Under the turning globe of a cat litter box, something must catch spilt litter and urine and lead them, with the clumps, into a bin. Heights are below the globe's axis, y runs to the rear from its joint. The globe's radius is 230 mm, and 239 at a flange with screws and bosses from y -6 to 12. Its 130 x 140 port dumps at the bottom. The bin's opening, 225 x 343 about y -34, starts 271 down. Two 30 mm rollers come up at x ±139, y -108. Floor posts end 198 down at x ±150, y -35 and 70. The outer shell meets the part 110 down at x ±208, y -156 and x ±122, y 236. Light-barrier lenses of 5 mm look across the waste's way at x -88, 232 down. A second pair looks across at x -222, 106 down, and each of the four units takes a screw at y ±101. The floor's opening over the bin, 193.4 x 163.4 about y 0, lies 268 to 270 down. Behind the globe a gear of 152.5 mm radius turns from y 200, and behind that stands a drive bracket 216 wide. A control panel 30 deep sits in the shell's front about x 157, y -225, 167 down, turned by 22°. The part carries no globe weight. We need 30,000 a year.

Everything here has to run downhill to one hole, so the part is a bowl that follows the globe at 7 mm and opens into a chute. Polypropylene stands urine and wipes clean, and one injection moulding 2.2 mm thick leaves no seam to leak. Urine runs down all of the bowl, but dry litter needs a slope of some 25°, and in front of the chute the bowl is flatter than that for some 105 mm, with only 1° at the mouth, and behind the chute for some 37 mm, with 15° at the mouth. Litter that lands on the level deck stays there too. The part doesn't bring that litter to the bin, and in front of the chute no shape of it could. With a fall of 25° the bowl would be some 260 down at the mouth, but the base floor's cross beams, which take the rollers' thrust, stand up to 240 down at y -127.5 and -88.5. So the manual must have the owner lift the globe out and wipe the litter down the chute. The lead engineer has to choose between that and a base floor that takes the thrust another way and leaves room for a steeper bowl; the deck would still have to be wiped.

A groove of 243 mm radius gives the flange 4 mm. The chute's mouth is about 198 x 165, outside the port, and it narrows by 5° a side to about 188 x 158, inside the bin's opening. That slope is also its draft. Its outside is 192.8 x 162.8 where it enters the floor's opening, which leaves 0.3 a side.

The rollers need windows, 40 x 32, through which grit would fall on their pins. A kerb 3 mm high round each keeps it out and still clears the globe by 4. A flat deck 110 below the axis ties the bowl to the shell, and bosses reach down to the floor posts. The two screw bosses under the deck at x ±122, y 236 taper downward by 0.6°, to 7.4 across at the lower end. Tapered the other way, they would widen by 0.1 mm a side below the deck and catch in the mould. The lens holes lie across the draw, so two slides core them from opposite ends.

The part in CadQuery (millimetres):

```python
"""Cradle. z runs up from the ground, so the globe's axis is at z 420; x and y are the brief's."""

import math
import cadquery as cq

WIDTH = 500
WALL = 2.4  # shells
DRAFT, FINE_DRAFT = 1, 0.6  # degrees: walls and posts; screw bosses, ribs and bores
BIG = 3.5
SMALL = 2.9
SPLIT_Z = 205  # shell and floor part at the widest line
SHELL_ROWS = [(205, -250, 60, -109, 50), (225, -248, 64, -107, 48), (245, -241, 73, -106, 46), (262, -228, 92, -106, 43),
              (277, -210, 122, -106, 41), (293, -190, 151, -106, 38), (314, -172, 178, -106, 35), (341, -159, 194, -105, 30),
              (370, -148, 201, -103, 25), (394, -136, 212, -103, 21), (412, -123, 229, -102, 18)]
FULL_FRONT, FULL_REAR = 0.6, 0.55  # how square the corners are
SIDE_LEAN = 0.65
SHELL_WALL = 3.3  # thick enough for the melt to run right round
BACK_Y, BACK_FLAT, BACK_LEAN = 274, 85, 3.3
CHANNEL_Z = 150
AXIS_Z = 420
DOME_R = 228
DOME_FRONT = -90
FACE_Y = -243
DOME_REAR, REAR_FACE_Y = 20, 203
GLOBE_WALL, REAR_WALL = 3.4, 2.3  # the front half is the thicker one, as it runs on the rollers
INNER_REAR = REAR_FACE_Y - REAR_WALL
GLOBE_R = (DOME_R - DOME_FRONT * math.sin(math.radians(DRAFT))) / math.cos(math.radians(DRAFT))  # at the joint, where the two draft cones meet
ROLLER_D = 30
ROLLER_Y = -108
ROLLER_ANGLE = 35
ROLLER_CONE = math.degrees(math.asin((DOME_FRONT - ROLLER_Y) / DOME_R))
BRACKET_W = 216
CRADLE_GAP, CRADLE_WALL, DECK_Z, CRADLE_END = 7, 2.2, 310, 190
WINDOW_SIZE, KERB_H = (40, 32), 3  # the rollers' windows, whose kerbs keep grit out
GROOVE_R, GROOVE_FROM, GROOVE_TO = 243, -9, 15
CHUTE_W, CHUTE_L, CHUTE_R, CHUTE_TOP, CHUTE_LEAN = 202, 172, 26, 230, 5
POST_X, POST_YS, POST_Z = 150, (-35, 70), 222
DECK_FRONT, DECK_REAR = (208, -156), (122, 236)
CHUTE_BEAM, DECK_BEAM, BEAM_Y = (-88, 188), (-222, DECK_Z + 4), 94  # x and z of the light beams along the two edges that the port closes past
PANEL_AT, PANEL_YAW = (157, -225, 253), 22
PANEL_BOARD_Z = -25


def sin(angle):
    return math.sin(math.radians(angle))


def cos(angle):
    return math.cos(math.radians(angle))


def tan(angle):
    return math.tan(math.radians(angle))


SIDES = (-1, 1)
TO_REAR, TO_FRONT = (cq.Location((0, 0, 0), (1, 0, 0), angle) for angle in (-90, 90))  # z along +y, z along -y
PANEL = cq.Location(cq.Plane(PANEL_AT, (cos(PANEL_YAW), sin(PANEL_YAW), 0), (sin(PANEL_YAW), -cos(PANEL_YAW), 0)))
ROLLER_OFF = DOME_R * cos(ROLLER_CONE) + ROLLER_D / 2 - 0.04  # the globe's weight presses it on to the rollers
ROLLER_X, ROLLER_Z = ROLLER_OFF * sin(ROLLER_ANGLE), AXIS_Z - ROLLER_OFF * cos(ROLLER_ANGLE)
CHUTE_EYES = [cq.Location((CHUTE_BEAM[0], y * BEAM_Y, CHUTE_BEAM[1] + 4), (0, 0, 1), 90 + 90 * y) * cq.Location((0, 0, 0), (0, 1, 0), 180)
              for y in SIDES]
DECK_EYES = [cq.Location((DECK_BEAM[0], y * BEAM_Y, DECK_Z), (0, 0, 1), 90 + 90 * y) for y in SIDES]
CHUTE_EYE_SEATS, DECK_EYE_SEATS = ([place * cq.Location((0, -7, 3)) for place in eyes] for eyes in (CHUTE_EYES, DECK_EYES))
POST_SEATS = [cq.Location((x * POST_X, y, POST_Z - WALL), (1, 0, 0), 180) for x in SIDES for y in POST_YS]
DECK_FRONT_SEATS = [cq.Location((x * DECK_FRONT[0], DECK_FRONT[1], DECK_Z - CRADLE_WALL), (1, 0, 0), 180) for x in SIDES]
DECK_REAR_SEATS = [cq.Location((x * DECK_REAR[0], DECK_REAR[1], DECK_Z + WALL)) for x in SIDES]


def group(shapes):
    """Several shapes on one workplane, to be joined or cut together."""
    return cq.Workplane().newObject(shapes)


def peg(d, root, tip, draft=DRAFT):
    """A drafted round post along z, d across at its tip."""
    return cq.Solid.makeCone(d / 2 + abs(tip - root) * tan(draft), d / 2, abs(tip - root), cq.Vector(0, 0, root), cq.Vector(0, 0, tip - root))


def block(width, length, root, tip, corner=0, draft=DRAFT):
    """A drafted rib or box along z, width by length at its root."""
    outline = cq.Sketch().rect(width, length)
    if corner:
        outline = outline.vertices().fillet(corner).reset()
    part = cq.Workplane().placeSketch(outline).extrude(abs(tip - root), taper=draft)
    if tip < root:
        part = part.rotate((0, 0, 0), (1, 0, 0), 180)
    return part.translate((0, 0, root)).val()


def slab(x0, x1, y0, y1, z0, z1):
    return cq.Solid.makeBox(x1 - x0, y1 - y0, z1 - z0, cq.Vector(x0, y0, z0))


def turned(*profile):
    """A solid about z from its (radius, z) corners."""
    return cq.Workplane("XZ").polyline(profile).close().revolve(360, (0, 0, 0), (0, 1, 0)).val()


def bosses(seats, grip, screw, length):
    """Screw bosses whose tips lie grip under the seats."""
    return [peg(2 * screw + 0.4, -grip - length, -grip, FINE_DRAFT).moved(seat) for seat in seats]


def pilots(seats, grip, screw, depth):
    """Cored pilot holes with a lead-in."""
    r = 0.385 * screw
    hole = turned((0, 0.2), (screw / 2 + 0.1, 0.2), (screw / 2 + 0.1, 0), (r, -0.6), (r - depth * tan(0.55), -depth), (0, -depth))
    return [hole.moved(seat * cq.Location((0, 0, -grip))) for seat in seats]


def clearances(seats, grip, screw):
    return [cq.Solid.makeCylinder(screw / 2 + 0.2, grip + 0.4, cq.Vector(0, 0, -grip - 0.2)).moved(seat) for seat in seats]


def through(rows, x):
    """The row at x, on curves that pass through the given rows and never overshoot them."""
    rates = [[(v - u) / (b[0] - a[0]) for u, v in zip(a, b)] for a, b in zip(rows, rows[1:])]
    slopes = [rates[0], *([2 * p * q / (p + q) if p * q > 0 else 0 for p, q in zip(a, b)] for a, b in zip(rates, rates[1:])), rates[-1]]
    k = max([0] + [i for i, row in enumerate(rows[:-1]) if row[0] <= x])
    h = rows[k + 1][0] - rows[k][0]
    t = (x - rows[k][0]) / h
    return [(1 + 2 * t) * (1 - t) ** 2 * a + t * (1 - t) ** 2 * h * p + t * t * (3 - 2 * t) * b + t * t * (t - 1) * h * q
            for a, b, p, q in zip(rows[k], rows[k + 1], slopes[k], slopes[k + 1])]


def corner_curves(z, inset, front_inset):
    """The front and the rear right corner of the base at height z, as Bezier polygons."""
    _, front, flat, front_end, rear_start = through(SHELL_ROWS, z)
    side = WIDTH / 2 - (z - SPLIT_Z) * tan(SIDE_LEAN) - inset
    back = BACK_Y - (z - SPLIT_Z) * tan(BACK_LEAN) - inset
    front += front_inset
    return ([(flat, front), (flat + FULL_FRONT * (side - flat), front), (side, front_end + FULL_FRONT * (front - front_end)), (side, front_end)],
            [(side, rear_start), (side, rear_start + FULL_REAR * (back - rear_start)), (BACK_FLAT + FULL_REAR * (side - BACK_FLAT), back), (BACK_FLAT, back)])


def plan(z, inset, front_inset):
    """The base's outline at height z."""
    front, rear = corner_curves(z, inset, front_inset)
    arcs = [front, rear, *([(-x, y) for x, y in arc[::-1]] for arc in (rear, front))]
    outline = cq.Workplane("XY", origin=(0, 0, z)).moveTo(*front[0])
    for arc, after in zip(arcs, arcs[1:] + arcs[:1]):
        outline = outline.bezier(arc[1:], includeCurrent=True).lineTo(*after[0])
    return outline.close()


def globe_body(grow=0):
    """Two domes with flat ends, joined by their draft cones; grow moves the skin outward."""
    def dome(centre, face):
        way = math.copysign(1, face)
        radius, end = GLOBE_R * cos(DRAFT) - abs(centre) * sin(DRAFT) + grow, face + way * grow
        tip = math.degrees(math.asin(abs(end - centre) / radius))
        return [(centre + way * radius * sin(a), radius * cos(a)) for a in (DRAFT, tip / 2, tip)]

    front, rear = dome(DOME_FRONT, FACE_Y), dome(DOME_REAR, INNER_REAR + GLOBE_WALL)
    return (
        cq.Workplane("YZ")
        .moveTo(*front[2])
        .threePointArc(front[1], front[0])
        .lineTo(0, GLOBE_R + grow / cos(DRAFT))
        .lineTo(*rear[0])
        .threePointArc(rear[1], rear[2])
        .lineTo(rear[2][0], 0)
        .lineTo(front[2][0], 0)
        .close()
        .revolve(360, (0, 0, 0), (1, 0, 0))
    )


def cradle_bowl(wall=0):
    """The globe's bed, with a groove for its flange; with wall, the underside."""
    flank = 12
    start, end, r = GROOVE_FROM - wall / 2, GROOVE_TO + wall / 2, GROOVE_R + wall
    groove = (
        cq.Workplane("YZ")
        .polyline([(start - flank, 200), (start - flank, r - flank), (start, r), (end, r), (end + flank, r - flank), (end + flank, 200)])
        .close()
        .revolve(360, (0, 0, 0), (1, 0, 0))
    )
    return globe_body(CRADLE_GAP + wall).union(groove).translate((0, 0, AXIS_Z))


def chute(wall=0):
    return block(CHUTE_W + 2 * wall, CHUTE_L + 2 * wall, CHUTE_TOP, CHANNEL_Z + (0.5 if wall else -1), CHUTE_R + wall, CHUTE_LEAN)


def cradle_windows():
    return [block(*WINDOW_SIZE, ROLLER_Z + 40, ROLLER_Z - 25, 5, DRAFT).moved(cq.Location((x * ROLLER_X, ROLLER_Y, 0))) for x in SIDES]


def cradle_kerbs():
    collar = globe_body(CRADLE_GAP + CRADLE_WALL / 2).cut(globe_body(CRADLE_GAP - KERB_H)).translate((0, 0, AXIS_Z)).val()
    kerb = block(*(size + 3.6 for size in WINDOW_SIZE), ROLLER_Z - 25, ROLLER_Z + 40, 7)
    return [kerb.moved(cq.Location((x * ROLLER_X, ROLLER_Y, 0))).intersect(collar) for x in SIDES]


def beam_holes():
    """The lenses of the chute's light barrier stand in these, flush with its wall."""
    return [peg(5.4, 300, 70, 0.2).moved(cq.Location((CHUTE_BEAM[0], 0, CHUTE_BEAM[1])) * turn) for turn in (TO_FRONT, TO_REAR)]


# follows the shell's sloping front
slope = [(y + 8, z) for z, y, *_ in SHELL_ROWS[:8]]
front = (
    cq.Workplane("YZ")
    .spline(slope)
    .lineTo(-300, slope[-1][1])
    .lineTo(-300, SPLIT_Z)
    .close()
    .extrude(300, both=True)
)

cradle = cradle_bowl(CRADLE_WALL).cut(slab(-300, 300, -300, 300, DECK_Z, 700)).cut(front)
cradle = cradle.union(plan(DECK_Z, SHELL_WALL + 1, 5).extrude(-CRADLE_WALL))
cradle = cradle.union(group([chute(CRADLE_WALL)] + bosses(POST_SEATS, WALL, BIG, 22) + bosses(CHUTE_EYE_SEATS, 3, SMALL, 27)))
cradle = cradle.union(group([peg(2 * BIG + 0.4, -WALL, -WALL - 12, FINE_DRAFT).moved(seat) for seat in DECK_REAR_SEATS]))  # they hang under the deck, so they narrow downward
cradle = cradle.cut(cradle_bowl().cut(slab(-300, 300, CRADLE_END + 20, 300, 0, 700))).cut(group([chute()]))
cradle = cradle.cut(group([block(BRACKET_W + 14, 120, DECK_Z + 1, SPLIT_Z, draft=2).moved(cq.Location((0, CRADLE_END + 55, 0)))]))  # room for gear and bracket
cradle = cradle.cut(group([block(170, 60, -DECK_Z + PANEL_AT[2] + 10, 60, draft=2)
                           .moved(PANEL * cq.Location((-25, 0, PANEL_BOARD_Z + 23)) * TO_FRONT)]))  # it passes behind the control panel
cradle = cradle.union(group(cradle_kerbs() + [peg(2 * SMALL + 0.4, -4, -13, FINE_DRAFT).moved(seat) for seat in DECK_EYE_SEATS]))
cradle = cradle.union(group([block(1.8, 4, -1, 3).moved(place * cq.Location((x * 6.1, 6.8, 0)))
                             for place in DECK_EYES for x in SIDES]))  # cheeks that aim the deck's light barrier
cradle = cradle.cut(
    cq.Workplane("XY", origin=(0, 0, DECK_Z))
    .pushPoints([(DECK_BEAM[0] - 12, y * (BEAM_Y - 3)) for y in SIDES])
    .box(5, 9, 3 * CRADLE_WALL)
)  # ways for its leads
cradle = cradle.cut(group(cradle_windows() + beam_holes() + clearances(DECK_FRONT_SEATS, CRADLE_WALL, BIG)
                          + pilots(CHUTE_EYE_SEATS[:1] + DECK_EYE_SEATS, 3, SMALL, 7.6)))
cradle = cradle.cut(group(pilots(POST_SEATS[::2], WALL, BIG, 12) + pilots(POST_SEATS[1::2], WALL, BIG, 19)
                          + pilots(DECK_REAR_SEATS, WALL, BIG, 12.5) + pilots(CHUTE_EYE_SEATS[1:], 3, SMALL, 21)))

result = cradle
```
